The end play of an indexing spindle has to come out at 0.01 mm, although the lengths of spindle and body, and the thickness of the thrust washer between the spindle's flange and the body's front, all vary by more than that. This ring is where we correct it at assembly.

It sits on the spindle's 52 mm seat, between the spindle's shoulder and the hub of the worm wheel. Taking the shoulder as datum, the hub's face lies nominally 2 mm behind it. The same hub face runs against the body, so the ring's thickness decides how close the two come. The shoulder is 59.2 mm across. Around the ring is the fixed bore of the body, 59.1 mm at its narrowest.

A nut clamps the stack, and the ring turns with the spindle in gear oil. The drive adds up to 0.36 kN of end thrust. 1,200 heads a year, one ring each.

Thickness is the one size that matters. Each hundredth ground off the ring brings the hub a hundredth closer to the body and takes the same amount off the end play. So the ring is turned with some stock, and both faces are ground parallel to suit the head in hand. Grinding a small loose ring is far easier than correcting the spindle or the body.

C45 is enough, unhardened, because the ring is clamped and nothing slides on it. Its smaller face still has about 420 mm², so the drive's thrust adds only 360 / 420 = 0.9 MPa.

The bore is 52.1 mm, to slip over the seat. The outside is 58.5 mm, which keeps it 0.3 mm clear of the body's bore all round. On the shoulder side the bore has a 0.6 mm chamfer, so that the ring bears on the flat face and not in the corner.

CAD program (build123d, mm):

```python
"""Fitting ring. Ground to suit at assembly: its thickness sets the spindle's end play.

z = 0 is the face on the wheel's hub; the spindle's shoulder is at z = 2.
"""

from build123d import *

BOSS_S = 148.5
JOURNAL_D = 62
JOURNAL_TAPER = 1 / 20
CHAMBER_S = 91
SEAT_D = 52
FITTING_T = 2


def journal_d(station):
    return JOURNAL_D - (BOSS_S - station) * JOURNAL_TAPER


def outline(points, plane=Plane.XY):
    """A sketch through corners (u, v) or (u, v, radius)."""
    with BuildSketch(plane) as sketch:
        with BuildLine():
            Polyline([p[:2] for p in points], close=True)
        make_face()
        for u, v, radius in (p for p in points if len(p) == 3):
            fillet(sketch.vertices().sort_by_distance((u, v, 0))[0], radius)
    return sketch.sketch


def turned(*points, plane=Plane.XZ):
    """Revolves a half section through corners (diameter, z) or (diameter, z, chamfer)."""
    with BuildSketch(plane) as section:
        add(outline([(p[0] / 2, p[1]) for p in points]))
        for d, z, size in (p for p in points if len(p) == 3):
            chamfer(section.vertices().sort_by_distance((d / 2, z, 0))[0], size)
    revolve(section.sketch, Axis(plane.origin, plane.y_dir))


outer = round(journal_d(CHAMBER_S) - 0.6, 1)
with BuildPart() as fitting:
    turned((SEAT_D + 0.1, 0), (outer, 0), (outer, FITTING_T, 0.2), (SEAT_D + 0.1, FITTING_T, 0.6))

result = fitting.part
```
